Design the cover over the front suspension on a robot's right side. It closes the gap between the body and the drive wheel and is seen from above.

Datum: x outward from the robot's middle, y rearward from the drive axle, z up from the steel ledge that it rests on.

- Body covers end at x 141. The rear side cover takes over at y 0.
- M5 threads in the ledge: (162, -108) and (162, -48). A wheel guard's 3 mm foot lies on top at the second and shares its screw.
- A 25 mm square post rises at (158, -148). A tie-down loop passes over the cover at z 6.
- The tyre's inner side is at x 230.
- A spring's head at (164, -214) reaches up to z -32 and should be hidden. Moving parts stay below z -55.

It carries only its own weight, in 3 g bumps. Glossy black like the body. Twenty a year.

At 20 a year a mould would never pay, and the shape has slopes, a skirt and a cut-out. It is printed in PA12 powder, which needs no tool, and painted gloss black.

The form is a lid with a skirt, open below and toward the body. The top is 3 mm thick and lies flat on the ledge. That leaves 3 mm under the tie-down loop and gives the wheel guard a firm seat. The skirt, 3.3 mm measured level, reaches down to z -49. It hides the spring's head and stays above the moving parts.

The side stands out to x 224 at most, 6 mm from the tyre. The inner edge keeps 0.5 mm from the body covers, and the rear edge stops 0.25 mm short of y 0.

The post passes through a slot that is open toward the body and 4 mm clear of it. The cover can therefore slide in from the side with the post in place, but only while the drive wheel is off: it needs 29 mm of travel to pass the post, and the tyre leaves 6 mm. Two 5.5 mm holes take the screws.

The model, in CadQuery:

```python
"""Front wing right. Here x runs to the robot's left, so the part lies at negative x; z runs up from the floor, and the ledge's top is at z 335."""

import math
import cadquery as cq

FRAME_T = 5
FRAME_TOP = 330
SHELF_TOP = FRAME_TOP + FRAME_T
WING_SCREW_X, WING_SCREW_Y, FENDER_SCREW_Y = 162, (-108, 212), (-48, 48)
TUBE = 25
POST_X = 158
POST_Y = (-148, 140)
WALL = 3
WING_X = 141.5
WING_LEVELS = [(286, [(WING_X, -249), (205, -231), (219, -150), (222, 150), (232, 215), (232, 268), (208, 290), (WING_X, 301)]),
               (322, [(WING_X, -245), (211, -231), (224, -150), (224, 150), (233, 215), (233, 270), (209, 293), (WING_X, 305)]),
               (SHELF_TOP + WALL, [(WING_X, -240), (196, -219), (208, -150), (210, 150), (231, 215), (231, 268), (206, 290), (WING_X, 301)])]


def outline(points, z, radius):
    """A closed wire at height z; all corners but the first and last are rounded."""
    corners = [cq.Vector(x, y) for x, y in points]
    wire = cq.Workplane("XY", origin=(0, 0, z)).moveTo(*points[0])
    for before, corner, after in zip(corners, corners[1:], corners[2:]):
        a, b = (before - corner).normalized(), (after - corner).normalized()
        half = a.getAngle(b) / 2
        start = corner + a * (radius / math.tan(half))
        middle = corner + (a + b).normalized() * (radius / math.sin(half) - radius)
        end = corner + b * (radius / math.tan(half))
        wire = wire.lineTo(start.x, start.y).threePointArc((middle.x, middle.y), (end.x, end.y))
    return wire.lineTo(*points[-1]).close().val()


def inset(points, by):
    """The corners of a counter-clockwise outline, moved inward."""
    moved = []
    for k, p in enumerate(points):
        a, b = [cq.Vector(u[1] - v[1], v[0] - u[0]).normalized() for u, v in ((points[k - 1], p), (p, points[(k + 1) % len(points)]))]
        step = (a + b) * (by / (1 + a.dot(b)))
        moved.append((p[0] + step.x, p[1] + step.y))
    return moved


def skin(levels, radius, wall=0, low=0, high=0):
    """A creased body lofted through plan outlines; with a wall, the room inside it."""
    z0, z1 = levels[0][0], levels[-1][0]
    sections = [outline(inset(points, wall), z + low * (z == z0) - high * (z == z1), radius - wall)
                for z, points in levels]
    return cq.Workplane(obj=cq.Solid.makeLoft(sections, True))


def wing_shell():
    open_side = [(z, [(100, a[1] + (100 - a[0]) * (b[1] - a[1]) / (b[0] - a[0])), *half[1:-1], (100, d[1] + (100 - d[0]) * (c[1] - d[1]) / (c[0] - d[0]))])
                 for z, half in WING_LEVELS for a, b, c, d in [(*half[:2], *half[-2:])]]
    # the deck posts pass here
    posts = (
        cq.Workplane("XY", origin=(0, 0, SHELF_TOP))
        .pushPoints([(WING_X, y) for y in POST_Y])
        .box(2 * (POST_X + TUBE / 2 + 4 - WING_X), TUBE + 8, 20)
    )
    screws = (
        cq.Workplane("XY", origin=(0, 0, SHELF_TOP - 1))
        .pushPoints([(WING_SCREW_X, y) for y in WING_SCREW_Y + FENDER_SCREW_Y])
        .circle(5.5 / 2)
        .extrude(10)
    )
    return skin(WING_LEVELS, 8).cut(skin(open_side, 8, WALL + 0.3, -1, WALL)).cut(posts).cut(screws)


front = cq.Workplane("XZ", origin=(0, -0.25, 0)).rect(1000, 1000).extrude(500)

result = wing_shell().intersect(front).mirror("YZ")
```
